Under the tail of an indoor drone, a T-shaped control aerial has to hang across the open stern, clear of the plates above and below. Take the midpoint between two M2 screws, 12 mm apart across the craft, on the underside of the upper plate as datum: the aerial's hub, 5 mm long, 8 mm wide and 4.4 mm high, is centred 10 mm aft and 11 mm below, and its 3.6 mm stem points forward for 6 mm. Another antenna's stem, also 3.6 mm, comes through the plate 3.1 mm ahead of the datum and leans 28° forward on its way down, and a guard plate lies 22 mm below. The aerial weighs 0.6 g, so only knocks and tugs on its cable load the part; 200 a year.

An L-shaped bracket reaches from the screws to the hub. It is printed in PETG, solid, with its foot on the bed.

The foot is 2.5 mm thick, with two 2.3 mm holes. It narrows aft to an 8 mm wide upright, as wide as the hub that bears on its rear face. A round bite in the foot's front edge, 2.9 mm in radius, makes room for the other antenna's stem.

The aerial's stem goes through a 3.8 mm hole, 11 mm down, and is glued there. The rounded end leaves 2.1 mm of plastic round the hole.

Printed this way, the upright's layers lie across its length, which is its weak direction when the aerial is knocked. It is therefore 3.6 mm thick, and a 1.5 mm bevel fills the inner corner where it meets the foot.

CAD program (CadQuery, mm):

```python
"""Aerial hanger. Hangs on two M2 screws. Its origin is on the plate's underside, between them."""

import cadquery as cq

SIDES = (-1, 1)
CAP_HEAD = (3.8, 2, 1.5)
M2 = 2
INSERT_BOSS_D = 5.8
PRINTED_PLAY = 0.3  # of a screw in a printed hole
LOWER_T = 2
GAP = 22
LOWER_Z = CAP_HEAD[1]
POST_Z = LOWER_Z + LOWER_T
UPPER_Z = POST_Z + GAP
ANTENNA_X = 58
HOLDER_SCREW_AT = (2, 6)
STEM_D = 3.6
DIPOLE_X = 70
DIPOLE_HUB = (5, 8, 4.4)
DIPOLE_Z = POST_Z + GAP / 2
HANGER_W, HANGER_T, HANGER_FOOT_T = 8, 3.6, 2.5
HOLDER_SCREWS = [(ANTENNA_X + HOLDER_SCREW_AT[0], s * HOLDER_SCREW_AT[1]) for s in SIDES]

back, drop, y = DIPOLE_X - DIPOLE_HUB[0] / 2 - HOLDER_SCREWS[0][0], UPPER_Z - DIPOLE_Z, HOLDER_SCREW_AT[1]

foot = (
    cq.Workplane("XY")
    .slot2D(2 * y + INSERT_BOSS_D, INSERT_BOSS_D, 90)
    .extrude(-HANGER_FOOT_T)
    .union(
        cq.Workplane("XY")
        .polyline([(0, -y - 1), (back, -HANGER_W / 2), (back, HANGER_W / 2), (0, y + 1)])
        .close()
        .extrude(-HANGER_FOOT_T)
    )
)
# room for the other antenna's stem
stem_room = cq.Workplane("XY").center(-INSERT_BOSS_D / 2, 0).circle(INSERT_BOSS_D / 2).extrude(-HANGER_FOOT_T)
screw_holes = (
    cq.Workplane("XY")
    .pushPoints([(0, s * y) for s in SIDES])
    .circle((M2 + PRINTED_PLAY) / 2)
    .extrude(-HANGER_FOOT_T)
)
foot = foot.cut(stem_room).cut(screw_holes)

leg = (
    cq.Workplane("YZ")
    .workplane(offset=back)
    .moveTo(-HANGER_W / 2, 0)
    .lineTo(-HANGER_W / 2, -drop)
    .threePointArc((0, -drop - HANGER_W / 2), (HANGER_W / 2, -drop))
    .lineTo(HANGER_W / 2, 0)
    .close()
    .moveTo(0, -drop)
    .circle(STEM_D / 2 + 0.1)
    .extrude(-HANGER_T)
)

hanger = (
    foot.union(leg)
    .edges("|Y")
    .edges(cq.selectors.NearestToPointSelector((back - HANGER_T, 0, -HANGER_FOOT_T)))
    .chamfer(1.5)
)

result = hanger
```
